A plug for busbar trunking grips each bar between two facing contact jaws, bolted on either side of a copper tang. This is one jaw; 16,000 are needed a year. Lengths are from the axis of the clamping bolt, toward the bar.

- Bolt M8. The tang is 6 mm thick, 30 mm wide and ends at 12 mm.
- The bar is 6 mm thick, and its end comes to 57 mm when plugged on.
- The pair carries 400 A, at no more than 2.7 A/mm².
- A separate steel spring presses on the jaw's back with 80 N, about 61 mm from the bolt, when no bar is in.
- The bar must open the jaws by itself, although it may arrive slightly off centre, and must wipe the contact.
- The moulded pocket is 31.7 mm wide and 28.7 mm high for the pair, and ends at 73.5 mm.

Current sets the section: two jaws of 30 x 2.5 mm make 150 mm², 2.7 A/mm² at 400 A. Copper ETP carries it, and half-hard strip keeps its shape.

From the flat tail the jaw rises away from the tang, then slopes in at 6 degrees to a rounded contact line about 66 mm from the bolt, 9 mm past the bar's end. Beyond it, a 7 mm lip flares at 35 degrees to catch the bar. A pair is formed 5 mm open, so the copper bends only a little and the steel spring supplies most of the force. The spring's 80 N acts 49 mm beyond the tang's end: 80 x 49 / 31.3 mm³ = 125 MPa, which half-hard copper bears.

At 16,000 a year a progressive die pierces, forms and cuts each jaw, overbending for springback. Silver keeps the contact resistance low.

The part in CadQuery (millimetres):

```python
"""Jaw. Silvered. All jaws are given contact grease, so that the plug draws with 200 N.

The bolt's axis is at y = -40, so a length from the bolt is y + 40; the bar comes from +y. The middle of tang and bar is z = 0.
"""

from math import atan2, cos, radians, sin, tan
import cadquery as cq

BAR_W = 30
BAR_T = 6
JAW_T = 2.5
JAW_BOLT = 40
JAW_LAP = 12
JAW_HUMP, JAW_NIP, JAW_SLOPE, FLARE, FLARE_L = -6, (27, 2.3), 6, 35, 7  # 5 open as formed; the springs close them to 3.5


def toward(point, length, angle):
    return point[0] + length * cos(radians(angle)), point[1] + length * sin(radians(angle))


def bent(points, t, r, width):
    """Sheet that lies left of the line through points, with bends of inside radius r."""
    angles = [atan2(b[1] - a[1], b[0] - a[0]) for a, b in zip(points, points[1:])]
    left, bends = [], []
    for (y, z), a, b in zip(points, angles[:1] + angles, angles + angles[-1:]):
        miter = t / cos((b - a) / 2)
        corner = y - miter * sin((a + b) / 2), z + miter * cos((a + b) / 2)
        left.append(corner)
        if a != b:
            bends += [((y, z), r + t * (b > a)), (corner, r + t * (b < a))]

    sheet = (
        cq.Workplane("YZ", origin=(-width / 2, 0, 0))
        .polyline(points + left[::-1])
        .close()
        .extrude(width)
    )
    for (y, z), radius in bends:
        sheet = sheet.edges(cq.selectors.NearestToPointSelector((0, y, z))).fillet(radius)
    return sheet


hump = JAW_HUMP, JAW_NIP[1] + (JAW_NIP[0] - JAW_HUMP) * tan(radians(JAW_SLOPE))
line = [(-JAW_BOLT - JAW_LAP, BAR_T / 2), (JAW_LAP + 3 - JAW_BOLT, BAR_T / 2), hump, JAW_NIP, toward(JAW_NIP, FLARE_L, FLARE)]
bolt_hole = cq.Workplane("XY", origin=(0, -JAW_BOLT, 0)).circle(8.5 / 2).extrude(BAR_T)
jaw = bent(line, JAW_T, JAW_T, BAR_W).cut(bolt_hole)

result = jaw
```
